- Top cross-piece of a robot's upper arm. It ties two side plates together where the elbow is bolted on, and lets the cables out.
- Datum: its own centre, on the arm's axis.
- Plates: inner faces at ±24, each with a groove 1 deep that begins 5.2 below the centre and is open above.
- Through each plate come two M4 screws, 18 in front of and behind the centre, and a 4 mm dowel at the centre. Both reach 9 mm past the groove's floor.
- Cables of 7 and 8 mm come up the arm. The thicker one leaves to the rear, about 27 behind the centre. Their connectors are 11 mm across.
- The arm's cover has its inner faces 39.5 in front and behind, and ends 2 above the centre.
- The elbow drive can load the joint with 54 N m.
- Two needed each year.

The screws need metal to bite in from both sides, and the cables need the middle. So the piece is a 10 mm aluminium plate, 50 wide to fill both grooves, with a way 22 mm wide through its centre. The way opens to the rear, so the thicker cable swings out over the edge, and a cable can be laid in with its connector fitted.

M4 threads are 12.5 deep and leave 1.5 mm to the cable way. The dowel holes are 11 deep and a press fit: the dowels locate plates and elbow, while the grooves only hold the head for its screws.

The front is rounded to 38 mm radius, 1.5 inside the cover, and the rear ends at 24. Milled in two set-ups, with the side holes in a jig. It is painted dark, as its top 3 mm show above the cover.

The part in FreeCAD (millimetres):

```python
"""Upper head."""

import FreeCAD as App
import Part
from FreeCAD import Vector

GRIP = 0.02
RIB_T = 10
RIB_SCREW_X = 18
PLATE_IN = 24
GROOVE = 1
CABLE_WAY = (44, 22)


def cross_holes(d, depth, places):
    """Holes that run down the z of each place."""
    return [Part.makeCylinder(d / 2, depth, Vector(0, 0, -depth)).transformed(place.toMatrix()) for place in places]


def cable_way(x1):
    """The cable way, round at its low x end and open at x1."""
    r = CABLE_WAY[1] / 2
    x0 = -CABLE_WAY[0] / 2
    z = -RIB_T / 2
    a, b = Vector(x0 + r, r, z), Vector(x0 + r, -r, z)
    c, d = Vector(x1, -r, z), Vector(x1, r, z)
    wire = Part.Wire([
        Part.Arc(a, Vector(x0, 0, z), b).toShape(),
        Part.LineSegment(b, c).toShape(),
        Part.LineSegment(c, d).toShape(),
        Part.LineSegment(d, a).toShape(),
    ])
    return Part.Face(wire).extrude(Vector(0, 0, RIB_T))


RIB_HALF = PLATE_IN + GROOVE


def rib_place(x, way):
    return App.Placement(Vector(x, way * RIB_HALF, 0), App.Rotation(Vector(1, 0, 0), -90 * way))


def rib_features():
    screws = cross_holes(4, 12.5, [rib_place(x, way) for x in (-RIB_SCREW_X, RIB_SCREW_X) for way in (-1, 1)])
    pins = cross_holes(4 - GRIP, 11, [rib_place(0, way) for way in (-1, 1)])
    return [cable_way(40)] + screws + pins


head = Part.makeCylinder(38, RIB_T, Vector(0, 0, -RIB_T / 2))
head = head.common(Part.makeBox(64, 2 * RIB_HALF, RIB_T, Vector(-40, -RIB_HALF, -RIB_T / 2)))
for tool in rib_features():
    head = head.cut(tool)

result = head.removeSplitter()
Part.show(result)
```
